In the nose of a delivery robot, a lidar must stand above the motor driver. Design its support. The datum is the base plate's top, under the lidar's axis, with x across and y forward.

- Lidar: 150 g, four M3 threads at x ±20, y ±18, its seat 108 up.
- Driver: 148 wide and 31 high, centred on x = 0, with leads rising from its top.
- Plate: 4.5 mm holes at x ±88, y ±16. Screws come from below, and nobody can hold a nut.
- A camera bracket is screwed from the front to a face at y = 30, by M3 at x ±22.5, 63 up.
- The nose cover is drawn against its seat by M4 screws at x ±66, 63 up, on the same face. Moulding scatter must not leave it loose or shift the cameras.
- Two feet of the shell above rest on the top at x ±42, y -12.
- Quantity: 1,500 a year.

A portal over the driver is the direct answer, and sheet steel makes it in one piece. I laser and bend 2 mm galvanised sheet, which needs no paint inside the base. The legs stand 154 mm apart inside, 3 mm clear of the driver on each side. Their feet turn outward to the plate's holes, with pressed-in nuts because the screws come from below.

The top is 52 mm deep and takes the lidar's screws through 3.4 mm holes. From its front edge hang three separate flaps. The middle one, 65 wide, carries the cameras. The outer two are only 14 wide and take the cover's screws. Over the 44 mm from bend to screw, such a tab gives a millimetre for about 3 x 210,000 x 9.3 / 44³ = 69 N. That puts 69 x 44 / 9.33 = 325 MPa into its root, and plain galvanised sheet may yield at about 250, so it springs back fully only from the first 0.8 mm. Bent further, it takes a set but still pulls with some 50 N. The camera flap hardly feels it.

Tabs bent square would have their faces at y = 30, level with the cover's screw seats. At nominal size they would pull with no force, and a cover whose screw seats come out further back would stay loose. Both tabs are therefore bent 2.8° past square, toward the lidar's axis. They turn about the centre of the bend, 41 mm above the screws, which sets them 2 mm back there, at y = 28. A bend held to the usual ±1° strays 0.7 mm at the screws, so the cover's screw seats may still come out up to 1.3 mm further back before a tab stops pulling. The tabs take a set at the first fitting, but still spring back some 0.8 mm for the next cover.

The part in build123d (millimetres):

```python
"""Lidar bridge."""

import math
from build123d import *

draft = 1
clear = {3: 3.4, 4: 4.5, 5: 5.5, 6: 6.6, 8: 9}  # clearance holes, ISO 273 medium
clinch_holes = {3: 4.2, 4: 5.4, 6: 8.7}  # for self-clinching nuts and standoffs
nose_screw_xs = (-66, 66)
plate_z, plate_t = 100, 6
plate_top = plate_z + plate_t
lidar_y = 192
lidar_z = 214
lidar_holes = [(x, y) for x in (-20, 20) for y in (-18, 18)]
bridge_t, bridge_half, bridge_w, bridge_foot = 2, 78, 52, 17
bridge_holes = [(x * (bridge_half + 10), y) for x in (-1, 1) for y in (-16, 16)]
nose_tab_w, nose_tab_lean = 14, 2.8  # bent that far past square, the tabs stand 2 back at the cover's screws, and so pull
bracket_y, bracket_z, bracket_w = lidar_y + bridge_w / 2 + 2 * bridge_t, 169, 65  # where the cameras' bracket hangs on the bridge
camera_pitch = 45
camera_xs = (-camera_pitch / 2, camera_pitch / 2)
AFT = (0, -1, 0)
STANDING = (Align.CENTER, Align.CENTER, Align.MIN)


def facing(at, way):
    """A plane through a point, with its x across the robot where it can be."""
    return Plane(at, x_dir=(0, 1, 0) if abs(Vector(way).X) > 0.9 else (1, 0, 0), z_dir=way)


def peg(at, way, d, length, taper=draft):
    """A round pin that has its diameter at a point and grows along a way."""
    with BuildPart(facing(at, way)) as p:
        if taper:
            Cone(d / 2, d / 2 + length * math.tan(math.radians(taper)), length, align=STANDING)
        else:
            Cylinder(d / 2, length, align=STANDING)
    return p.part


def folded(plane, middle, t, width):
    """Sheet bent along a middle line, with an inside radius of one thickness, to both sides of a plane."""
    points = [Vector(p) for p in middle]
    ways = [(b - a).normalized() for a, b in zip(points, points[1:])]
    lefts = [Vector(-w.Y, w.X) for w in ways]
    mitres = [lefts[0], *((a + b) / (1 + a.dot(b)) for a, b in zip(lefts, lefts[1:])), lefts[-1]]
    with BuildPart() as p:
        with BuildSketch(plane) as s:
            Polygon(*[q - m * t / 2 for q, m in zip(points, mitres)], *[q + m * t / 2 for q, m in zip(points, mitres)][::-1], align=None)
            for q, m, a, b in zip(points[1:], mitres[1:], ways, ways[1:]):
                inward = m * math.copysign(t / 2, a.cross(b).Z)
                fillet(s.vertices().sort_by_distance(q + inward)[0], t)
                fillet(s.vertices().sort_by_distance(q - inward)[0], 2 * t)
        extrude(amount=width / 2, both=True)
    return p.part


top, end, face = lidar_z - plate_top - bridge_t / 2, bridge_half + bridge_foot, bracket_y - lidar_y - bridge_t / 2
with BuildPart() as p:
    add(folded(Plane.XZ, [(-end, bridge_t / 2), (-bridge_half, bridge_t / 2), (-bridge_half, top), (bridge_half, top), (bridge_half, bridge_t / 2), (end, bridge_t / 2)], bridge_t, bridge_w))
    for x, width, lean in ((0, bracket_w, 0), *((x, nose_tab_w, nose_tab_lean) for x in nose_screw_xs)):  # for the cameras, and two springy tabs that draw the nose cover home
        knee = face + 1.5 * bridge_t * (math.tan(math.radians(45 + lean / 2)) - 1)  # every bend starts at the top's front edge
        low = bracket_z - plate_top - 10
        add(folded(Plane.YZ.offset(x), [(0, top), (knee, top), (knee - (top - low) * math.tan(math.radians(lean)), low)], bridge_t, width))
    for d, places in ((clinch_holes[4], bridge_holes), (clear[3], lidar_holes)):
        with Locations(*places):
            Hole(d / 2)
    for d, xs, lean in ((3, camera_xs, 0), (4, nose_screw_xs, nose_tab_lean)):  # square to each flap
        add([peg((x, bracket_y - lidar_y, bracket_z - plate_top), Vector(AFT).rotate(Axis.X, -lean), clinch_holes[d], 3 * bridge_t, 0) for x in xs], mode=Mode.SUBTRACT)

result = p.part
```
